The rear lid of a warehouse vehicle is also the base for its mast and reading equipment. Origin at the drive axle's middle, y rearward.

The hull is 420 wide, with its tail at y = 470 and R16 corners. The front lid ends at y = -128. The frame beneath has M4 threads at x = ±200, y = -85, 81, 191, 301, 411.

On top:
- mast: M8 bolts at (±119; 10, 100), fitted last, blind
- rack posts, M8 from below: (±175; 45, 440); their brackets, M6, blind: (±175, 12)
- equipment, M4, blind: (±149; 157, 237), (±124; 329, 385), (±83, 382)

Two M8 lifting screws pass at (±122, 30). Cables pass at (-100, 338), grommet 20, and (-152, 20), grommet 12.

The mast can bring 194 N m fore and aft. Equipment weighs about 4 kg, plus 6 kg to come. Weight this high costs stability. 60 a year.

High weight makes the vehicle easier to tip, so the deck is aluminium. At 6.35 mm, 5052 weighs about 4.3 kg, where steel of that thickness would weigh about 12.5 kg. The thickness also gives the ten M4 equipment screws eight turns of thread in the plate itself.

Nobody can hold a nut under a closed deck. The four mast bolts therefore get self-clinching M8 nuts in 10.5 mm holes, and the post brackets M6 ones in 8.7 mm holes. The posts are screwed on from below before the deck is closed, so plain 9 mm holes serve there.

The outline follows the hull's outer faces and starts 1 mm behind the front lid. Ten 4.5 mm holes take the screws into the frame. The lifting screws get 12 mm holes, with 2 mm of play all round.

It is a flat laser-cut part, tapped, reamed for the clinch nuts and powder-coated.

The model, in CadQuery:

```python
"""Deck plate. x and y count from the drive axle's middle; z = 0 is the plate's underside, 192 above the axle."""

import cadquery as cq

THICK = 6.35
CLEAR = {3: 3.4, 4: 4.5, 6: 6.6, 8: 9}  # clearance holes, ISO 273
CLINCH = {4: (5.4, 7.9, 2), 6: (8.7, 11, 4)}  # self-clinching nuts: hole, body and height
BODY_W = 420
TAIL_Y = 470
TAIL_R = 16
CONSOLE_REAR = -128
DECK_FRONT = CONSOLE_REAR + 1
DECK_SCREWS = [(x, y) for x in (-200, 200) for y in (-29 + 110 * k for k in (1, 2, 3, 4))] + [(x, -85) for x in (-200, 200)]
DECK_CABLE_AT, BAR_CABLE_AT = (-100, 338), (-152, 20)
CARRIER_X = 100
CARRIER_T = 44
ROD_X = CARRIER_X + CARRIER_T / 2
LIFT_Y = 30
LIFT_HOLE = 12
UPRIGHT_X = 119
MAST_BOLTS = [(x, y) for x in (-UPRIGHT_X, UPRIGHT_X) for y in (10, 100)]
WAY_D = 20
TILT_NUT_HOLE = 10.5
PROFILE = 30
RACK_X = 175
RACK_YS = (45, 440)
GUSSET_HOLE_AT = 18
READER_Y = 197
READER_SCREWS = [(x, y) for x in (-149, 149) for y in (-40, 40)]
HOOD_Y = 357
HOOD_SCREW_Y = 28
HOOD_FOOT_X = 124
COMPUTER_Y = 382
COMPUTER_PITCH = 166
SIDES = (-1, 1)


def pair(pitch, x=0, y=0):
    """Two places, pitch apart along x."""
    return [(x + s * pitch / 2, y) for s in SIDES]


def rack_posts():
    return [(s * RACK_X, y) for y in RACK_YS for s in SIDES]


def gusset_screws():
    return pair(2 * RACK_X, y=RACK_YS[0] - PROFILE / 2 - GUSSET_HOLE_AT)


def kit_screws():
    """Reader, hood and computer on the deck."""
    return [(x, READER_Y + y) for x, y in READER_SCREWS] + [(s * HOOD_FOOT_X, HOOD_Y + v * HOOD_SCREW_Y) for s in SIDES for v in SIDES] + pair(COMPUTER_PITCH, y=COMPUTER_Y)


deck = (
    cq.Workplane("XY")
    .moveTo(0, (DECK_FRONT + TAIL_Y) / 2)
    .rect(BODY_W, TAIL_Y - DECK_FRONT)
    .extrude(THICK)
    .edges("|Z and >Y")
    .fillet(TAIL_R)
)

for places, diameter in (
    (DECK_SCREWS, CLEAR[4]),
    (MAST_BOLTS, TILT_NUT_HOLE),
    (rack_posts(), CLEAR[8]),
    (gusset_screws(), CLINCH[6][0]),
    (pair(2 * ROD_X, y=LIFT_Y), LIFT_HOLE),
    (kit_screws(), 4),
    ([DECK_CABLE_AT], WAY_D),
    ([BAR_CABLE_AT], 12),
):
    holes = cq.Workplane("XY").pushPoints(places).circle(diameter / 2).extrude(THICK + 1)
    deck = deck.cut(holes)

result = deck
```
